- Four of these hold an electronics enclosure above a robot's deck; 160 a year.
- Height from the deck's top to the enclosure's underside: 43 mm.
- Above: 2 mm aluminium sheet with a 6.6 mm hole.
- Below: a metal sleeve, flush in a plywood deck. It is countersunk, so its flat top is only a ring from 13.6 to 18 mm in diameter.
- An M6 screw passes down through enclosure, post and sleeve into the frame, and clamps with about 6 kN. That clamp is the main load; the enclosure weighs a few kilograms.
- The posts stand in the open, in rain.

The post is a spacer in compression, and the ring beneath it sets its diameter. Anything slimmer than 13.6 mm would drop into the countersink, and a 14 mm post would stand on a sliver. At Ø20 it covers the whole ring to 18 mm with a little over.

The ring has about 109 mm², so 6 kN presses it with 55 MPa. The post's own section, with a 6.6 mm hole for the M6, is 280 mm² and sees 21 MPa. Both are low for 6061-T6, and the broad top end is kind to the 2 mm sheet.

I saw it from round bar to 43 mm and drill it through. There is no thread and no shoulder, so either end can go up. It is tumbled to take off the burrs, which would otherwise spoil the seat, and then powder-coated for the weather with both ends masked, since a coat under the clamp would creep and slacken the screw.

The part in CadQuery (millimetres):

```python
"""Enclosure post."""

import cadquery as cq

DECK_TOP = 340
CASE_Z = (383, 480)
POST_D = 20
CLEAR = {3: 3.4, 4: 4.5, 5: 5.5, 6: 6.6, 8: 9}

outer = POST_D
inner = CLEAR[6]
length = CASE_Z[0] - DECK_TOP

result = cq.Workplane("XY").circle(outer / 2).circle(inner / 2).extrude(length)
```
